Where 48 V leads cross under the moving skirt of a robot's lift, they must be held down and kept off a brake resistor that gets hot. The datum is midway between the ends of two posts with M4 threads, 180 mm apart across the robot; the resistor's case ends 7 mm below it, and the skirt's edge comes down to 48 mm above it. Four clips fasten with M4 at -63, -27, 29 and 65 mm across and 10 mm forward, and a socket stands on two M3 posts at 2.25 and 65.75 mm across and 12 mm back, where a plug is pushed on with up to 100 N; 400 a year.

A flat strip over the two posts does both jobs: it carries the clips, and its steel lies between the leads and the hot case. I use 3 mm S235, 196 x 34 mm. The width takes the clip threads along one edge and the socket's along the other, with at least 5 mm from each hole's centre to the edge.

Pushing the plug on loads it most. The two socket posts share 100 N, which puts 31 N on the far support. At the inner socket hole the moment is 31 N x 92 mm = 2.9 N m. Over (34 - 3) x 3²/6 = 46.5 mm³ this gives about 62 MPa.

The threads are cut in the sheet: 3 mm holds four turns of M4 and six of M3, so nobody has to reach nuts above the resistor. The strip is laser-cut, tapped and zinc plated, with no bends.

The part in FreeCAD (millimetres):

```python
"""Lead bridge. Holds the power leads down under the lift's skirt, shields them from the brake resistor, and carries the socket.

Drawn in the robot's place: the datum midway between the posts' ends is at (0, 308, 96). Forward is -y, up is +z, and sizes across count along x.
"""

import FreeCAD as App
import Part
from FreeCAD import Vector

NOSE_Y = -318
LENGTH = 756  # the tail repeats the nose
MID_Y = NOSE_Y + LENGTH / 2
FLOOR_Z = 28
FLOOR_T = 8
FLOOR_TOP = FLOOR_Z + FLOOR_T
FRAME_L = 476
SHELF_POST = 60
BRIDGE_W, BRIDGE_L, BRIDGE_T, BRIDGE_Y, BRIDGE_POST_X = 196, 34, 3, 308, 90
BRIDGE_Z = FLOOR_TOP + SHELF_POST
LEAD_CLIP_Y = MID_Y + FRAME_L / 2
LEAD_CLIP_XS = {"pack": -76, "load": -40, "dock": 16, "hand": 52}
LEAD_CLIP_SCREW = 13
TAIL_DSUB = 63.5  # screw pitch of shell size C
TAIL_SOCKET_AT = (34, 320)
CLEAR = {3: 3.4, 4: 4.5, 5: 5.5, 6: 6.6, 8: 9}


def holes(shape, d, places):
    drills = [Part.makeCylinder(d / 2, BRIDGE_T + 2, Vector(x, y, BRIDGE_Z - 1)) for x, y in places]
    return shape.cut(drills)


SIDES = (1, -1)  # right, left
BRIDGE_POSTS = [(s * BRIDGE_POST_X, BRIDGE_Y) for s in SIDES]
LEAD_CLIPS = [(x, LEAD_CLIP_Y) for x in LEAD_CLIP_XS.values()]
TAIL_JACKS = [(TAIL_SOCKET_AT[0] + s * TAIL_DSUB / 2, TAIL_SOCKET_AT[1]) for s in SIDES]

BRIDGE_THREADS = {4: [(x + LEAD_CLIP_SCREW, y) for x, y in LEAD_CLIPS], 3: TAIL_JACKS}

bridge = Part.makeBox(BRIDGE_W, BRIDGE_L, BRIDGE_T, Vector(-BRIDGE_W / 2, BRIDGE_Y - BRIDGE_L / 2, BRIDGE_Z))
bridge = bridge.makeFillet(5, [e for e in bridge.Edges if e.BoundBox.ZLength > BRIDGE_T / 2])
bridge = holes(bridge, CLEAR[4], BRIDGE_POSTS)
for size, spots in BRIDGE_THREADS.items():
    bridge = holes(bridge, size, spots)

result = bridge
Part.show(result)
```
